- Guides a plug-in power supply, 40 wide, 73.5 high, 185 long and 0.75 kg, its long edges chamfered by 1 mm, as it slides in from the rear of a steel case.
- Datum: the supply's inner side (x, toward the case wall), its underside (z), and the outer face of the case's rear panel (y, negative forward).
- The case wall's inner face lies at x = 40.3. It has 3.3 mm holes at y = -165 and -45, z = -9 and 82.5.
- The supply's card edge must meet a fixed socket at the front, which catches an error of 1 mm.
- The rear panel's opening stands 0.5 mm off the supply's inner side, underside and top.
- Free length is y = -185 to -17. Neighbouring bays repeat every 105 mm in height.
- Supplies are changed by hand while the machine runs; air is dry and indoor.
- Two per machine, 4,000 a year.

The case wall can serve as one side of the bay, so the guide needs only three. I bend 1 mm galvanised sheet into a hat section: a back, a floor and a ceiling, with two flanges that lie on the wall. A closed box would take more sheet.

The inner faces stand 0.3 mm off the supply all round, well inside the 1 mm that the socket catches. The section is 161 mm long, from y = -183 to -22, so it holds the supply almost to its front end and stays clear of the rear panel's flanges.

The panel's opening lets the supply lie 0.5 mm off its place and the cage only 0.3, so on a square edge the supply's front would catch by 0.2 mm, and by more if it is held at a tilt. The last 6 mm of the back, floor and ceiling therefore flare outward by 2 mm. This mouth stands 2.3 mm off the supply, 1.8 more than the opening allows. Over the 22 mm between panel and cage, that takes a tilt at which the supply's outer end is 13 mm out of line.

The sheet is notched at the four bends, so that the three sides can flare. The notches run 2 mm past the flare: the supply already lies within its 0.3 mm when it comes to the bends' square ends.

The flanges turn outward, away from the bay. Their four blind rivets therefore have their tails above and below the supply, where nothing slides. From flange edge to flange edge the cage measures 103.5 mm, which leaves 1.5 to the next one at the 105 pitch.

The model, in FreeCAD:

```python
"""Module cage."""

import FreeCAD as App
import Part
from FreeCAD import Vector

T = 1
RIVET_HOLE = 3.3
SIDE = 220.5
INSIDE = SIDE - T
MODULE_H = 73.5
MODULE_L = 185
MODULE_X = 179.2
SUPPLY_FIT = (0, 0, MODULE_H)
CAGE_RIVETS = [(y, z) for y in (-165, -45) for z in (-9, MODULE_H + 9)]
FLARE, FLARE_L, NOTCH_L = 2, 6, 8  # lead-in at the rear: outward, along y, and the notches that free it

fit = SUPPLY_FIT

wall, play = INSIDE - T / 2 - MODULE_X, 0.3 + T / 2
back, low, high = fit[0] - play, fit[1] - play, fit[2] + play
h = T / 2


def fillet_at(shape, radius, midpoints):
    """Fillet the edges that have their middle at one of the given points."""
    edges = [
        e for e in shape.Edges
        if any(e.CenterOfMass.distanceToPoint(p) < 1e-3 for p in midpoints)
    ]
    return shape.makeFillet(radius, edges)


# Sheet section, (x, z)
outline = [
    (wall - h, -15),
    (wall - h, low - h),
    (back - h, low - h),
    (back - h, high + h),
    (wall - h, high + h),
    (wall - h, MODULE_H + 15),
    (wall + h, MODULE_H + 15),
    (wall + h, high - h),
    (back + h, high - h),
    (back + h, low + h),
    (wall + h, low + h),
    (wall + h, -15),
]

length = MODULE_L - 2 - 22
points = [Vector(x, -22, z) for x, z in outline]
cage = Part.Face(Part.makePolygon(points + points[:1])).extrude(Vector(0, -length, 0))

# Corners bent at an inner radius of T
middles = [p + Vector(0, -length / 2, 0) for p in points]
cage = fillet_at(cage, T, [middles[i] for i in (1, 4, 8, 9)])
cage = fillet_at(cage, 2 * T, [middles[i] for i in (2, 3, 7, 10)])


def lip(width):
    """The flared end of one side, drawn as a floor: its inner face on z = 0, its tip at y = 0."""
    slant = (FLARE**2 + FLARE_L**2) ** 0.5
    bend = -FLARE_L - T * FLARE / (slant + FLARE_L)
    profile = [
        (-NOTCH_L, 0),
        (-FLARE_L, 0),
        (0, -FLARE),
        (-T * FLARE / slant, -FLARE - T * FLARE_L / slant),
        (bend, -T),
        (-NOTCH_L, -T),
    ]
    points = [Vector(-width / 2, y, z) for y, z in profile]
    piece = Part.Face(Part.makePolygon(points + points[:1])).extrude(Vector(width, 0, 0))
    piece = fillet_at(piece, T, [Vector(0, bend, -T)])
    return fillet_at(piece, 2 * T, [Vector(0, -FLARE_L, 0)])


# The rear end is cut back to the flanges, and its three sides are put back as lips, clear of the bends
cage = cage.cut(
    Part.makeBox(
        wall - back + 2 * T,
        NOTCH_L + T,
        high - low + 4 * T,
        Vector(back - T, -22 - NOTCH_L, low - 2 * T),
    )
)
for turn, width, x, z in (
    (0, wall - back, (back + wall) / 2, low + h),  # floor
    (90, high - low, back + h, (low + high) / 2),  # back
    (180, wall - back, (back + wall) / 2, high - h),  # ceiling
):
    side = lip(width - 4 * T)
    side.rotate(Vector(0, 0, 0), Vector(0, 1, 0), turn)
    side.translate(Vector(x, -22, z))
    cage = cage.fuse(side)
cage = cage.removeSplitter()

rivets = [
    Part.makeCylinder(RIVET_HOLE / 2, T, Vector(wall - h, y, z), Vector(1, 0, 0))
    for y, z in CAGE_RIVETS
]

result = cage.cut(rivets)
Part.show(result)
```
